Each of a cutting table's three belt drives has a window in the end of its aluminium case, through which a fitter leads the belt over the motor's pulley. In use the window must be shut against metal dust. It is 32 mm wide and 28 high, and runs up to the case's top edge, where a lid closes it. The lid is 10 mm thick, and its end is flush with the case's. The case's end is 76 mm wide and 39 high, with M4 threads 24 mm to either side of the middle, 15 mm below the top edge. There is no load beyond handling. It comes off only for work on the belt, and 300 are needed yearly.

A flat plate is enough here. I cut it by laser from 2 mm 5052 sheet, 62 × 36 mm with 5 mm corners, and tumble it to take off the burr.

It laps the lid's end by 3 mm at the top, and the window by 5 mm below and 15 mm at each side. The side laps carry the two 4.5 mm screw holes, 48 mm apart, and leave almost 6 mm of metal between each hole and the window. With the screws at half height, the plate is pressed down evenly.

The lap at the top sets the height. A plate 30 mm high would end level with the case's top edge, and so wouldn't surely keep the dust out. It would only meet the lid's lower edge, and its 4.5 mm holes let it sit 0.25 mm low on the M4 screws, which would open a slit as wide as the window. At 36 mm, the same play still leaves a lap of 2.75 mm on the lid.

Two screws are enough, since nothing loads the cover. The plate is the same either way up, so it can't be put on wrong.

The model, in CadQuery:

```python
"""Belt cover."""

import cadquery as cq

CLEAR = {3: 3.4, 4: 4.5, 5: 5.5, 6: 6.6, 8: 9, 10: 11}
BELT_COVER_W, BELT_COVER_H, BELT_COVER_T, BELT_COVER_BOLTS = 62, 36, 2, 48  # over the window to the small pulley, and 3 up the lid's end

w = BELT_COVER_W
h = BELT_COVER_H
t = BELT_COVER_T
d = CLEAR[4]

result = (
    cq.Workplane("XY")
    .box(w, h, t, centered=(True, True, False))
    .edges("|Z")
    .fillet(5)
    .faces(">Z")
    .workplane(origin=(0, 0, t))
    .rarray(BELT_COVER_BOLTS, 1, 2, 1)
    .hole(d)
)
```
